The left thigh cuff is soft mesh, and a spring band pulls on its upper peak. We want a reinforcement inside the cuff, on the wearer's side, that carries this pull down the leg so that the mesh doesn't stretch or tear.

Measure down the line of pull from the anchor's bar. The anchor is webbing 25 mm wide, held by rows of stitches at 21, 31 and 41 mm. The cuff's upper edge lies about 8 mm above the bar, and its hem about 240 mm below. Both edges are bound with tape that is stitched through all layers. Work loads the anchor to 150 N, a hard pull to 300 N. The piece lies against trousers, so it must be thin and smooth, and it has to bend over the buttock. It is washed with the suit. 3,000 a year for this side.

The reinforcement must not stretch, yet must lie flat under the leg. I choose coated polyester weave, two plies bonded to 1 mm.

It is 38 mm wide. The anchor is 25 mm, so 6.5 mm remains on each side for a seam along the edge, clear of the anchor's stitches. At 300 N the weave carries 300 / 38 = 8 N/mm.

It runs the whole height of the cuff, and its ends follow the cuff's own outline, 2 mm inside. It then lies over the bound edges at the peak and at the hem, where it can be sewn to them, and all three rows of the anchor go through it. A shorter patch would leave its lower end pulling on mesh alone. The shaped ends call for a CNC cutting table; a plain cut to length wouldn't match the cuff's edges.

CAD program (build123d, mm):

```python
"""Left cuff load tape, as worn: x to the wearer's right, y up the back and z out from it, from the middle of the belt's back.
The flat pattern counts from the anchor's bar, x outward and y up the line of pull."""

import functools
import math
from build123d import *

MESH = 3  # polyester spacer mesh; all levels count from its outer face
LINING = 0.5
WEAVE = 1
TAPE, STITCH_IN = 0.5, 2  # binding tape, and its stitch line from the selvedge
BINDING = 1.5
WEB_W = 25
INSIDE = -MESH - LINING  # the face on the wearer
BOUND = INSIDE - TAPE  # the same at a bound edge
SEAM = 10
SIDE_BEND = 4
APEX_Y = 130  # where the load straps cross, above the middle of the belt's back
SEAT_SWELL = 10  # the seat stands out from under the rings
THIGH_AT = (235, -183, -166)  # from the middle of the belt's back to where hanger and cuff strap cross
HANGER_LEAN, THIGH_SPREAD, CUFF_RISE = 16, 12, 11  # the hanger from the belt's axis, forward and outward; the cuff strap from square to it
VEE = 19  # each arm from the spine
ARM_ROLLS = [(125, 0, 9, 300), (264, 0, 16, 90), (368, 5, 115, 55)]  # s, slant, angle, radius
ARM_HALF = 33
END_R = 20
NECK_S, NECK_DIP = 366, 4
RING_Y = -57
SEAT_ROLLS = [(-102, 35, 14, 100), (-46, 0, 21, 95)]  # the peak curves over the buttock: y, slant, angle, radius
HAUNCH_ROLL, CUFF_SIDE_R = (-8, -200, -24, -35, 90), 80  # round the back of the thigh: x, y, heading, angle, radius; then on to its outer side
CROTCH_ROLL, CUFF_INNER_R = (-50, -200, 198, -88, 16), 55  # the same between the legs, where the hem turns its corner
CUFF_SIDE, CUFF_CORNER_R, CUFF_FRONT, CUFF_FRONT_R = 24, 56, 80, 65  # from the hanger round the front
CUFF_LAP = BINDING - BOUND  # the inner end lies on the outer
CUFF_BAND_END, CUFF_WING_END = 8, 92  # where the inner and the outer end lie, past the flat in front
CUFF_BAND_HALF, CUFF_WING_H = 28, 70  # the inner end is narrower than the outer
CUFF_PEAK = [(26, 5, 12), (-33, 11, 12)]
CUFF_INNER_EDGE = [(-42, -86, 400), (-73, -176, 28)]
CUFF_HEM = (60, -228, 300)  # its one easy curve; worn, it lies level round the thigh
CUFF_SCOOP = [(184, -162, 250), (38, -74, 75)]
LOAD_TAPE_W = 38
BAR_Z = 3.3
RING_SPAN = 12


class Flat:
    """A flat stretch of the surface that the cloth lies on, and the rolls that lead on from it."""

    def __init__(self, place=Location()):
        self.place, self.rolls = place, []

    def roll(self, x, y, heading, angle, radius, origin=Location()):
        """A roll that starts at (x, y) from origin, square to heading. A negative angle curves round the body."""
        self.rolls.append(Roll(self, origin * Pos(x, y) * Rot(0, 0, heading), angle, radius))
        return self.rolls[-1]

    def around(self, axle, angle):
        """A roll about the y axis of axle."""
        local = self.place.inverse() * axle
        centre, along = local.position, local.y_axis.direction
        heading = math.degrees(math.atan(-along.X / along.Y))
        return self.roll(centre.X, centre.Y, heading, angle, abs(centre.Z))

    def onto(self, place, radius):
        """The roll that leads from this flat into the plane of place."""
        plane = Plane(self.place.inverse() * place)
        normal = plane.z_dir
        angle, reach = math.acos(normal.Z), plane.origin.dot(normal) / math.hypot(normal.X, normal.Y)
        heading = math.degrees(math.atan2(normal.Y, normal.X))
        return self.roll(*polar(reach - radius * math.tan(angle / 2), heading), heading, -math.degrees(angle), radius)

    def under(self, x, y=0):
        """The flat or roll that a point of the pattern lies on."""
        roll = max(self.rolls, key=lambda r: r.past(x, y), default=None)
        if roll is None or roll.past(x, y) <= 0:
            return self
        return roll if roll.past(x, y) < roll.width else roll.after.under(x, y)

    def point(self, x, y, z):
        return (self.place * Pos(x, y, z)).position

    def frame(self, x, y, z):
        return self.place * Pos(x, y, z)

    def at(self, x, y=0, z=0, heading=0):
        """The place of a point of the pattern, as worn."""
        return self.under(x, y).frame(x, y, z) * Rot(0, 0, heading)

    def chain(self):
        """The rolls that follow one another from here."""
        return [self.rolls[0], *self.rolls[0].after.chain()] if self.rolls else []


class Roll:
    """A stretch of the surface that curves one way, about its axle."""

    def __init__(self, flat, line, angle, radius):
        self.line, self.angle, self.radius = Plane(line), angle, math.copysign(radius, angle)
        self.width = math.radians(angle) * self.radius
        self.axle = flat.place * line * Pos(0, 0, self.radius)
        self.after = Flat(self.turned(self.width))

    def past(self, x, y):
        return (Vector(x, y) - self.line.origin).dot(self.line.x_dir)

    def turned(self, run):
        return self.axle * Rot(0, -math.degrees(run / self.radius), 0) * Pos(-run, 0, -self.radius) * self.line.location.inverse()

    def frame(self, x, y, z):
        return self.turned(self.past(x, y)) * Pos(x, y, z)

    def point(self, x, y, z):
        return self.frame(x, y, z).position

    def border(self, run):
        """The plane square to the pattern, run past the start of the roll."""
        return Plane(self.line.origin + self.line.x_dir * run, z_dir=self.line.x_dir)


def polar(length, heading):
    return length * math.cos(math.radians(heading)), length * math.sin(math.radians(heading))


def side_of(faces, plane):
    """What lies of the faces ahead of the plane."""
    kept = []
    for face in faces:
        box = plane.to_local_coords(face).bounding_box()
        if box.max.Z > 1e-3:
            kept += [face] if box.min.Z > -1e-3 else split(face, plane, mode=Mode.PRIVATE).faces()
    return kept


def cells(faces, flat):
    """The pattern, divided among the flats and rolls."""
    found, rest = [], faces
    for roll in flat.rolls:
        rest, ahead = side_of(rest, -roll.border(0)), side_of(faces, roll.border(0))
        for other in flat.rolls:
            if other is not roll:
                between = roll.line.x_dir - other.line.x_dir
                ahead = side_of(ahead, Plane(between * ((other.past(0, 0) - roll.past(0, 0)) / between.dot(between)), z_dir=between))
        found += [(face, roll) for face in side_of(ahead, -roll.border(roll.width))]
        found += cells(side_of(ahead, roll.border(roll.width)), roll.after) if ahead else []
    return found + [(face, flat) for face in rest]


def laid(edge, zone, z):
    """An edge of the pattern, as worn."""
    if isinstance(zone, Flat):
        return edge.moved(zone.place * Pos(0, 0, z))
    straight, slant = edge.geom_type == GeomType.LINE, abs((edge % 0).dot(zone.line.x_dir))
    steps = 1 if straight and slant < 1e-7 else 2 if straight and slant > 1 - 1e-12 else 12
    points = [zone.point(p.X, p.Y, z) for p in edge.positions([k / steps for k in range(steps + 1)])]
    if steps < 3:
        return Edge.make_line(*points) if steps == 1 else Edge.make_three_point_arc(*points)
    return Edge.make_spline(points, parameters=list(range(steps + 1)))


def skin(face, zone, z):
    """A cell of the pattern, as worn."""
    if isinstance(zone, Flat):
        return face.moved(zone.place * Pos(0, 0, z))
    arc = [(zone.axle * Rot(0, k - zone.angle / 2, 0) * Pos(0, 0, z - zone.radius)).position for k in (-150, 0, 150)]
    drum = Face.extrude(Edge.make_three_point_arc(*arc), zone.axle.y_axis.direction)
    wires = [Wire([laid(edge, zone, z) for edge in wire.edges()]) for wire in face.wires()]
    return Face(drum.wrapped.EmptyCopied()).make_holes(wires)


def drape(pattern, lay, level, thickness):
    """The solid of a flat pattern as it lies on lay, with its inner face at level."""
    divided = cells(pattern.faces(), lay)
    edges = [(edge, zone, edge @ 0.5) for face, zone in divided for edge in face.edges()]
    faces = [skin(face, zone, z) for face, zone in divided for z in (level, level + thickness)]
    for edge, zone, middle in edges:
        if sum((middle - other).length < 1e-4 for *_, other in edges) == 1:
            faces.append(Face.make_surface_from_curves(laid(edge, zone, level), laid(edge, zone, level + thickness)))
    return Solid(Shell(faces))


def ring(flat, side, start, *steps):
    """Rolls round a limb from x = start, each as (angle, radius, the flat after it). Gives the rolls."""
    rolls = []
    for angle, radius, run in steps:
        rolls.append(flat.roll(side * start, 0, 90 - 90 * side, -angle, radius))
        flat, start = rolls[-1].after, start + rolls[-1].width + run
    return rolls


def track(origin, rolls=()):
    """The surface as a straight strap meets it that sets out from origin along x. It has coordinates of its own."""
    lay = flat = Flat()
    lay.origin = origin
    for roll in rolls:
        flat = flat.around(origin.inverse() * roll.axle, roll.angle).after
    return lay


def rim(corners, inset=0):
    """The line that leads to each of the corners (x, y, radius) and the arc round it. They run anticlockwise, drawn in by inset."""
    points, arcs = [Vector(x, y) for x, y, _ in corners], []
    for k, (point, (*_, radius)) in enumerate(zip(points, corners)):
        come, go = (point - points[k - 1]).normalized(), (points[(k + 1) % len(points)] - point).normalized()
        turn = math.atan2(come.cross(go).Z, come.dot(go))
        radius = math.copysign(radius, turn)
        left = come.rotate(Axis.Z, 90)
        centre = point - come * radius * math.tan(turn / 2) + left * radius
        if turn > 0 and radius < inset + 1:
            centre, radius = point + (left + go.rotate(Axis.Z, 90)) * ((inset + 1) / (1 + math.cos(turn))), inset + 1
        arcs.append([centre - left.rotate(Axis.Z, math.degrees(turn) * part) * (radius - inset) for part in (0, 0.5, 1)])
    return [edge for before, arc in zip(arcs[-1:] + arcs, arcs) for edge in (Edge.make_line(before[-1], arc[0]), Edge.make_three_point_arc(*arc))]


def outline(corners, inset=0):
    """The face within that rim."""
    return Face(Wire(rim(corners, inset)))


def both_sides(corners):
    """The corners of a symmetric pattern, from those of its right half."""
    return corners + [(-x, y, radius) for x, y, radius in corners[::-1] if x]


def reach(steps):
    """How far across and how deep a run of rolls (angle, radius, flat) goes."""
    across = deep = long = turned = 0
    for angle, radius, run in steps:
        before, turned = turned, turned + math.radians(angle)
        across += radius * (math.sin(turned) - math.sin(before)) + run * math.cos(turned)
        deep += radius * (math.cos(before) - math.cos(turned)) + run * math.sin(turned)
        long += radius * math.radians(angle) + run
    return across, deep, long


def span(roll):
    """Where the middle line of a track enters and leaves a roll."""
    return [(run - roll.past(0, 0)) / roll.line.x_dir.X for run in (0, roll.width)]


def on_arm(s, out=0):
    """A point of the vest's pattern, s up the right arm and out from its middle line."""
    return tuple(Vector(s, -out).rotate(Axis.Z, 90 - VEE))[:2]


def shoulder(lay, side):
    rolls = []
    for s, slant, angle, radius in ARM_ROLLS:
        rolls.append(lay.roll(*polar(s, 90 - side * VEE), 90 - side * (VEE - slant), -angle, radius))
        lay = rolls[-1].after
    return rolls


def over_seat(place):
    """The flat behind the thigh, and the rolls that carry the cuff's peak from it over the buttock."""
    lay = flat = Flat(place)
    for y, slant, angle, radius in SEAT_ROLLS:
        flat = flat.roll(0, y, 90 + slant, -angle, radius).after
    return lay


LOAD_SPREAD = {side: (APEX_Y - RING_Y) * math.tan(math.radians(VEE + side * SIDE_BEND)) for side in (1, -1)}  # from the crossing to each ring
RING_X = (LOAD_SPREAD[1] + LOAD_SPREAD[-1]) / 2
SPINE = Flat()
VEST = Flat()
SHOULDER_ROLLS = shoulder(VEST, 1)
RING_CANT = WEB_W / 2 * math.tan(math.radians(SIDE_BEND / 2))  # in a side bend each ring swivels between its two loops
ANCHOR_BAR = SPINE.at(RING_X, RING_Y, BINDING + BAR_Z, VEE) * Pos(0, 2 * RING_CANT - RING_SPAN) * Rot(-SEAT_SWELL, 0, 0)
OUTER_SIDE = Pos(THIGH_AT) * Rot(HANGER_LEAN, 0, THIGH_SPREAD) * Rot(0, 90, 0)
THIGH = track(OUTER_SIDE * Rot(0, 0, CUFF_RISE))  # the cuff strap's line, from the outer side round the front
THIGH_ROLLS = ring(THIGH, 1, CUFF_SIDE, (90, CUFF_CORNER_R, CUFF_FRONT), (90, CUFF_FRONT_R - CUFF_LAP, 0))
THIGH_FRONT, THIGH_INNER = span(THIGH_ROLLS[1])  # the flat in front ends, and the inner side begins
INNER_SIDE = THIGH.origin * THIGH.at(THIGH_INNER, 0, CUFF_LAP)
CUFF = over_seat(ANCHOR_BAR * over_seat(Location()).at(0, 0, BINDING + BAR_Z).inverse())
OUTER_FLAT = CUFF.roll(*HAUNCH_ROLL).after.onto(OUTER_SIDE, CUFF_SIDE_R).after
INNER_FLAT = CUFF.roll(*CROTCH_ROLL).after.onto(INNER_SIDE, CUFF_INNER_R).after
CUFF_WING, CUFF_BAND = OUTER_FLAT.place.inverse() * THIGH.origin, INNER_FLAT.place.inverse() * INNER_SIDE  # the cuff's two ends, in its pattern
OUTER_FLAT.roll(CUFF_SIDE, 0, 0, -90, CUFF_CORNER_R, CUFF_WING).after.roll(THIGH_FRONT, 0, 0, -90, CUFF_FRONT_R - CUFF_LAP, CUFF_WING)
INNER_ROLL = INNER_FLAT.roll(0, 0, 180, -90, CUFF_FRONT_R, CUFF_BAND)


def cuff_pattern():
    def corners(end, *spots):
        return [(*tuple((end * Pos(x, y)).position)[:2], radius) for x, y, radius in spots]

    inner, outer = CUFF_BAND_END * CUFF_FRONT_R / (CUFF_FRONT_R - CUFF_LAP) - INNER_ROLL.width, THIGH_FRONT + CUFF_WING_END
    hem, wing_top = -CUFF_BAND_HALF, CUFF_WING_H - CUFF_BAND_HALF
    return [
        *CUFF_PEAK, *CUFF_INNER_EDGE,
        *corners(CUFF_BAND, (0, CUFF_BAND_HALF, 400), (inner, CUFF_BAND_HALF, 14), (inner, hem, 14), (0, hem, 200)),
        CUFF_HEM,
        *corners(CUFF_WING, (CUFF_SIDE, hem, 400), (outer, hem, END_R), (outer, wing_top, END_R), (CUFF_SIDE + CUFF_CORNER_R, wing_top, 150)),
        *CUFF_SCOOP,
    ]


def centre():
    """The lay and the pattern of the mesh between the arms, which is caught under their inner edges."""
    lay = flat = Flat()
    for roll in SHOULDER_ROLLS[:2]:
        seam = roll.after.frame(*on_arm(NECK_S, SEAM - ARM_HALF), 0) * Rot(0, 0, 90 - VEE)
        flat = flat.onto(Plane(seam.position, x_dir=(1, 0, 0), z_dir=Vector(1, 0, 0).cross(seam.x_axis.direction)).location, -roll.radius).after
    x, y, _ = (flat.place.inverse() * seam).position
    return lay, both_sides([(0, (ARM_HALF - SEAM) / math.sin(math.radians(VEE)), 6), (x, y, 2), (0, y - NECK_DIP, 220)])


@functools.cache
def make_right_cuff_load_tape():
    """It lies inside the cuff along the anchor's line, from the peak's bound edge to the hem's, and takes all of the anchor's tacks."""
    with BuildPart() as tape:
        with BuildSketch(mode=Mode.PRIVATE) as pattern:
            add(outline(cuff_pattern(), STITCH_IN))
            Rectangle(LOAD_TAPE_W, 2 * pattern.sketch.bounding_box().size.Y, mode=Mode.INTERSECT)
        add(drape(pattern.sketch, CUFF, BOUND - WEAVE, WEAVE))
    return tape.part


shape = make_right_cuff_load_tape()
plane = Plane.YZ

with BuildPart() as left:
    add(mirror(shape, plane, mode=Mode.PRIVATE))

result = left.part
```
